A quadcopter's receiver has a dipole antenna under its rear right motor, and this part holds it. Datum amid the rotors, on the frame's underside; x left, y to the tail, z up, in mm.

- Dipole: 3.5 g, level, its middle at (-115.5, 103.5, -3.2), pointing forward and outward at 30 degrees to the long axis. Its soft sleeve is 4.2 across and reaches 20 each way from the middle, where the lead comes off sideways. Beyond the sleeve thin arms run on to 73 each way, with tips 3.6 across.
- Seat: an upright face on the frame through (-116, 80.5), running outward and backward at 46 degrees to the x axis. At z 6 it has an M3 thread 3 outward of that point and a 4.2 hole, 2.2 deep, 4 inward.
- The motor pad, radius 17.5 about (-112, 101), lies above the dipole, its underside at z 0 or higher.
- It must come off with one screw, for access to the motor.
- Vibration, dry weather; 150 a year.

One screw alone would let the antenna swing, so a 4 mm peg beside it enters the second hole and fixes the angle. Both sit in a plate 3.6 mm thick on the upright seat, cut back round the motor pad with 0.2 mm of clearance.

From the plate's outer end a tab drops below the frame and merges with a tube along the dipole's axis. The tube is 20 mm long and starts 2 mm from the dipole's middle, so it grips one half of the sleeve and leaves the lead free. Its 3.9 mm bore squeezes the 4.2 mm sleeve. For an antenna of 3.5 g that friction needs no clip or glue, and the dipole pushes in along its axis.

The tube is 7.6 mm across, flattened on top to stay 0.2 mm below the frame's underside.

Plate, peg and angled tube come out as one powder-printed piece of PA12. The tube is open at both ends, so that the antenna's front arm runs on through it and the powder gets out.

The part in CadQuery (millimetres):

```python
"""Right dipole holder."""

import math
import cadquery as cq

MOTOR_X, MOTOR_Y = 112, 101
DEPTH = 18  # of the frame
GAP = 0.2  # between prints that go into each other
LEAD_IN = 0.5
M3_CLEAR = 3.4
M3_SINK = 6.2
PEG_D, PEG_L = 4, 2  # they locate one piece on another
PAD_R = 17.5
DIPOLE = (115.5, 103.5, -3.2)
DIPOLE_ANGLE = 30
CLIP, CLIP_HEADING, CLIP_SCREW = (116, 80.5), 46, (3, 6)  # where the dipole holder meets the frame
CLIP_PEG = (-4, 6)
CLIP_D, CLIP_BORE, CLIP_SPAN = 7.6, 3.9, (2, 22)  # a closed tube squeezes half of the dipole's soft sleeve


def polar(r, angle, about=(0, 0)):
    return about[0] + r * math.cos(math.radians(angle)), about[1] + r * math.sin(math.radians(angle))


def upright(at, heading):
    """The upright plane through a point whose x runs along the heading."""
    return cq.Plane((*at[:2], 0), (*polar(1, heading), 0), (*polar(1, heading - 90), 0))


DIPOLE_PLANE = cq.Plane(DIPOLE, (0, 0, 1), (*polar(1, DIPOLE_ANGLE - 90), 0))  # its normal points forward and out


def make_dipole_holder_left():
    """Screws to the frame's side, and holds the dipole in a tube under the motor pad."""
    seat = upright(CLIP, CLIP_HEADING)
    points = [(-7.8, 1.5), (7, 1.5), (7, -2.5), (14.4, -2.5), (14.4, 11), (-7.8, 11)]
    plate = cq.Sketch().polygon(points + points[:1]).vertices().fillet(1.8).reset()
    holder = (
        cq.Workplane(seat)
        .placeSketch(plate)
        .extrude(3.6)
        .faces(cq.selectors.DirectionMinMaxSelector(seat.zDir, True))
        .edges()
        .chamfer(LEAD_IN)
    )
    pad = cq.Workplane("XY", origin=(MOTOR_X, MOTOR_Y, 0)).circle(PAD_R + GAP).extrude(DEPTH)
    holder = holder.cut(pad)

    # the tube, flat on top to clear the pad
    top = -DIPOLE[2] - GAP
    half = math.sqrt((CLIP_D / 2) ** 2 - top**2)
    tube = (
        cq.Workplane(DIPOLE_PLANE)
        .workplane(offset=CLIP_SPAN[0])
        .moveTo(top, -half)
        .threePointArc((-CLIP_D / 2, 0), (top, half))
        .close()
        .extrude(CLIP_SPAN[1] - CLIP_SPAN[0])
    )
    bore = cq.Workplane(DIPOLE_PLANE).workplane(offset=CLIP_SPAN[0]).circle(CLIP_BORE / 2).extrude(30 - CLIP_SPAN[0])
    mouth = cq.Solid.makeCone(
        CLIP_BORE / 2 + 0.3,
        CLIP_BORE / 2,
        0.3,
        DIPOLE_PLANE.toWorldCoords((0, 0, CLIP_SPAN[0])),
        DIPOLE_PLANE.zDir,
    )
    holder = holder.union(tube).cut(bore).cut(cq.Workplane(obj=mouth))

    peg = (
        cq.Workplane(seat)
        .center(*CLIP_PEG)
        .circle(PEG_D / 2)
        .extrude(-PEG_L)
        .faces(cq.selectors.DirectionMinMaxSelector(seat.zDir, False))
        .edges()
        .chamfer(LEAD_IN)
    )
    screw = cq.Workplane(seat).center(*CLIP_SCREW).circle(M3_CLEAR / 2).extrude(4)
    sink = cq.Workplane(seat).workplane(offset=2).center(*CLIP_SCREW).circle(M3_SINK / 2).extrude(2)
    return holder.union(peg).cut(screw).cut(sink)


piece = make_dipole_holder_left()

result = piece.mirror("YZ")
```
